Each end of a small motor's stator stack needs an insulator that keeps the end turns off the steel and in place. With two per motor that is 6,000 a year. Heights are measured from the stack's end face.

- Stack: 34.96 mm outside, 19.6 mm bore; nine teeth 3.4 mm wide, 40 degrees apart; slots from 10.6 to 15 mm radius with 1.8 mm mouths.
- Slot liners stand 1 mm out of the stack.
- End turns reach a height of 2.7 mm at 11.1 mm radius, and 3.6 mm at 14 mm.
- At one end the housing's bore is 33 mm, with 5.5 mm of depth.
- At the other end a flat ring board, 34 mm outside and 20.2 mm inside, must be carried clear of the turns.
- The rotor, 18.8 mm across, passes through.
- Resin is poured later and must reach the housing wall past this part.
- 320 V; about 150 °C.

PPS with 40 % glass insulates and keeps its shape at 150 °C. The back is flat and the walls stand square to it, with a little draft on their round faces, so the mould opens in one straight pull without slides.

A 1 mm floor covers the teeth and ends level with the liners, and its openings follow the slots. The wire rests between two walls, both 0.9 mm thick. Lips on the teeth stand 3.6 mm high and keep the turns away from the rotor. The outer rim is 4.6 mm high, 1 mm above the highest turn, so the board can lie on it without touching copper.

The rim is 32.6 mm across, which clears the narrow housing bore by 0.2 mm all round. That gap alone is poor for pouring, so nine notches, 2.5 mm wide and 2.4 mm deep, open the rim opposite the slots and let the resin through to the wall.

CAD program (CadQuery, mm):

```python
"""Winding cap. Insulates the end of the stack; lips on the teeth and a rim hold the end turns, and the rim carries the board."""

from math import cos, radians, tan
import cadquery as cq

SLOTS, FIRST_TOOTH = 9, 240
STATOR_BORE = 19.6
TOOTH_W, SLOT_MOUTH, SLOT_FROM, SLOT_TO, SLOT_R = 3.4, 1.8, 10.6, 15, 0.5
CAP_D, CAP_T, CAP_H, CAP_WALL, CAP_LIP_H = 32.6, 1, 4.6, 0.9, 3.6
TOOTH_ANGLES = [FIRST_TOOTH + k * 360 / SLOTS for k in range(SLOTS)]
SLOT_ANGLES = [a + 180 / SLOTS for a in TOOTH_ANGLES]


def slot_side(s, inset=0.0):
    """Half the width of a stator slot at s from the axis."""
    pitch = radians(180 / SLOTS)
    return s * tan(pitch) - (TOOTH_W / 2 + inset) / cos(pitch)


SLOT_POINTS = [(STATOR_BORE / 2 - 0.8, SLOT_MOUTH / 2), (SLOT_FROM, SLOT_MOUTH / 2), (SLOT_FROM, slot_side(SLOT_FROM)), (SLOT_TO, slot_side(SLOT_TO))]

slot = (
    cq.Workplane("XY")
    .polyline([(s, -t) for s, t in SLOT_POINTS] + SLOT_POINTS[::-1])
    .close()
    .extrude(CAP_H)
    .edges("|Z")
    .filter(lambda e: abs(e.Center().y) > SLOT_MOUTH / 2 + 0.01)
    .fillet(SLOT_R)
)

inner, outer, lean = STATOR_BORE / 2, CAP_D / 2, 0.04
cap = (
    cq.Workplane("XZ")
    .polyline([(inner, 0), (outer, 0), (outer - lean, CAP_H), (outer - CAP_WALL, CAP_H), (outer - CAP_WALL - lean, CAP_T),
               (inner + CAP_WALL + lean, CAP_T), (inner + CAP_WALL, CAP_LIP_H), (inner + lean, CAP_LIP_H)])
    .close()
    .revolve(360, (0, 0, 0), (0, 1, 0))
)

# notches let the resin through to the housing
draft = 2.4 * tan(radians(2))
notch = (
    cq.Workplane("XY", origin=(outer, 0, CAP_H))
    .rect(4, 2.5)
    .workplane(offset=-2.4)
    .rect(4 - 2 * draft, 2.5 - 2 * draft)
    .loft()
)

for angle in SLOT_ANGLES:
    cap = cap.cut(slot.rotate((0, 0, 0), (0, 0, 1), angle))
    cap = cap.cut(notch.rotate((0, 0, 0), (0, 0, 1), angle))

result = cap
```
